The front end of a small solar car has to carry its unsteered front axle and give the car its face. From the middle of that axle (x forward, z up, mm), the ground is 7.5 below, the 1.5 axle turns freely at about 1,200 rpm and faster on a full store, the wheel hubs start 13.7 either side and the tyres 17.0; behind lies a two-part gearbox that closes on this piece, with its front wall's outer face at x -11.4, 1.3 thick, and an opening 6.2 wide from z -0.1 to 3.0. Above this piece a block of the gearbox, 5.4 wide, juts forward from that wall to x -4.2, with its underside at z 8.2. A child's hand may put up to 16 N on one wheel, 19.75 from the middle. Dry floors only, 200,000 a year.

One ABS moulding does it all: bearings, scoop and the joint to the gearbox. At 0.2 N of car weight the steel axle can run straight in the plastic.

Its bearings are bored 1.65 mm in a 4 mm tube that ends at 13.5 mm each side, so the hubs have 0.2 mm of float. Between 7.4 mm left and right, the tube is open underneath. The axle therefore bears on two 5.9 mm lengths near the wheels, each behind a 0.2 mm lead-in, and each side core in the mould stays short.

The joint is a tongue 2.9 mm high. Its 6 mm neck fills the gearbox's opening, and its 8.8 mm head is trapped behind the wall when the halves close. A hollow ridge, 6 mm wide with walls of about 1.2 mm, runs from there over the axle and takes the bending.

The scoop is about 22 mm wide, well inside the tyres, and clears the ground by 3 mm. Its rim dips to the axle's height at the bearings, and the mould parts along it.

The part in CadQuery (millimetres):

```python
"""Nose. The grey scoop that carries the front axle.

x runs forward from the rear axle and z up from the ground: the middle of the front axle is at (40, 0, 7.5).
"""

import math
import cadquery as cq

WALL, RIB = 1.3, 1.2
PLAY = 0.2  # gap round the axle in its tunnel, between the bearings
WHEELBASE = 40.0
AXLE_Z = 7.5
AXLE_D = 1.5
BEARING_D = 1.65  # the axles run straight in the mouldings, at 0.02 MPa and 0.2 m/s at most
CASE_X = (-5.0, 28.6)
BEARING_OUT = 13.5
SCOOP_PLAN, SCOOP_Z = [(29, 10.2), (49, 11.2, 6), (55.6, 4.5, 5)], (3.0, 10.4)
SCOOP_STEP, SCOOP_NOTCH = 0.5, [(9.4, 4.0), (11, 5.2)]  # the ledge round its waist, and (z, depth) of the dip in its front rim
SCOOP_RIM = [(27, 6), (35.5, 6), (37.6, AXLE_Z), (WHEELBASE + 2.4, AXLE_Z), (45, SCOOP_Z[1])]
RIDGE_SIDE, RIDGE_HALF = [(28.9, 15.3), (39.5, 15.5, 9), (49.5, 5), (49.5, 3.6), (28.9, 3.6), (28.8, AXLE_Z)], 3.0
RIDGE_FLANK = [(RIDGE_HALF + 0.1, 3), (RIDGE_HALF - 0.15, 15), (RIDGE_HALF - 0.9, 16)]
TUNNEL_R, TUNNEL_HALF = 2.1, 7.4  # the axle's cover, open underneath between the two bearings
TONGUE_Z, TONGUE_HEAD = (7.5, 10.4), 4.4


def outline(work, corners, inset=0.0):
    """A closed wire through the corners, with their radii; a counterclockwise one can move inward by inset."""
    spots = [cq.Vector(c[0], c[1]) for c in corners]
    for k, corner in enumerate(corners):
        before = (spots[k] - spots[k - 1]).normalized()
        after = (spots[(k + 1) % len(spots)] - spots[k]).normalized()
        turn = math.atan2(before.cross(after).z, before.dot(after))
        inward = cq.Vector(0, 0, 1).cross(before + after).normalized()
        tip = spots[k] + inward * (inset / math.cos(turn / 2))
        radius = corner[2] - inset if len(corner) == 3 else 0.0
        run = radius * math.tan(abs(turn) / 2)
        start = tip - before * run
        work = work.lineTo(start.x, start.y) if k else work.moveTo(start.x, start.y)
        if radius:
            rise = math.copysign(radius / math.cos(turn / 2) - radius, turn)
            work = work.threePointArc(tip + inward * rise, tip + after * run)
    return work.close()


def both_sides(corners):
    """A whole outline from its half."""
    return [*[(u, -v, *radius) for u, v, *radius in corners], *corners[::-1]]


def side(corners, half):
    """A slab with an outline of (x, z), reaching half to either side."""
    return outline(cq.Workplane("XZ", origin=(0, half, 0)), corners).extrude(2 * half)


def cross(corners, x, length):
    """A bar with a section of (y, z), running forward from x."""
    return cq.Workplane("YZ", origin=(x, 0, 0)).polyline(corners).close().extrude(length)


def scoop(w):
    """The nose's dish, w inside its skin."""
    corners, (low, high) = both_sides(SCOOP_PLAN), SCOOP_Z
    waist_levels = (low + 4.3 + 0.5 * w, 0.3 + SCOOP_STEP + w), (low + 4.5 + w, 0.3 + w)
    work = cq.Workplane("XY")
    for z, inset in ((low + w, 3 + 0.4 * w), (low + 2 + 0.6 * w, 1.5 + w), *waist_levels, (high + w, w)):
        work = outline(work.copyWorkplane(cq.Workplane("XY", origin=(0, 0, z))), corners, inset)
    return work.loft(ruled=True)


def scoop_notch():
    return cross([(depth, z) for z, depth in both_sides(SCOOP_NOTCH)], SCOOP_PLAN[-1][0] - 4, 20)


def ridge_room(w=RIB):
    """The hollow under the nose's ridge"""
    room = side([(28.8 + w, 2), (29 + w, 15.3 - w), (39.2, 15.5 - w, 8), (47.6 - w, 5.5), (47.8 - w, 2)], RIDGE_HALF)
    return room.intersect(
        cross([(w - RIDGE_HALF - 0.1, 1), (RIDGE_HALF + 0.1 - w, 1), (RIDGE_HALF - 0.15 - w, 16), (w + 0.15 - RIDGE_HALF, 16)], 25, 30)
    )


def tunnel(r):
    return [(WHEELBASE - r - 0.15, 1), (WHEELBASE + r + 0.15, 1), (WHEELBASE + r, AXLE_Z + r, r - 0.1), (WHEELBASE - r, AXLE_Z + r, r - 0.1)]


cover = side(tunnel(TUNNEL_R), BEARING_OUT).intersect(scoop(WALL / 2))

dish = (
    scoop(0)
    .cut(scoop(WALL))
    .cut(scoop_notch())
    .cut(side([*SCOOP_RIM, (SCOOP_RIM[-1][0], 12), (SCOOP_RIM[0][0], 12)], BEARING_OUT))
)

ridge = side(RIDGE_SIDE, RIDGE_HALF + 1).intersect(
    cross([*RIDGE_FLANK, *[(-depth, z) for depth, z in RIDGE_FLANK[::-1]]], 25, 30)
)

axle_boss = cq.Workplane("XZ", origin=(WHEELBASE, BEARING_OUT, AXLE_Z)).circle(4 / 2).extrude(2 * BEARING_OUT)

# The tongue that the gearbox halves close on
neck = CASE_X[1] - WALL - 0.15
tongue = (
    cq.Workplane("XY", origin=(0, 0, TONGUE_Z[0]))
    .polyline(both_sides([(CASE_X[1] + 0.8, RIDGE_HALF), (neck, RIDGE_HALF), (neck, TONGUE_HEAD), (neck - 1.3, TONGUE_HEAD)]))
    .close()
    .extrude(TONGUE_Z[1] - TONGUE_Z[0])
)

# The two bearings in line, with a lead-in at each mouth
lead = 0.2
bearings = (
    cq.Workplane("XY", origin=(WHEELBASE, 0, AXLE_Z))
    .polyline([
        (0, -BEARING_OUT - lead),
        (BEARING_D / 2 + 2 * lead, -BEARING_OUT - lead),
        (BEARING_D / 2, -BEARING_OUT + lead),
        (BEARING_D / 2, BEARING_OUT - lead),
        (BEARING_D / 2 + 2 * lead, BEARING_OUT + lead),
        (0, BEARING_OUT + lead),
    ])
    .close()
    .revolve(360, (0, 0, 0), (0, 1, 0))
)

result = (
    cover.union(dish)
    .union(ridge)
    .union(axle_boss)
    .union(tongue)
    .cut(ridge_room())
    .cut(side(tunnel(AXLE_D / 2 + PLAY), TUNNEL_HALF))
    .cut(bearings)
)
```
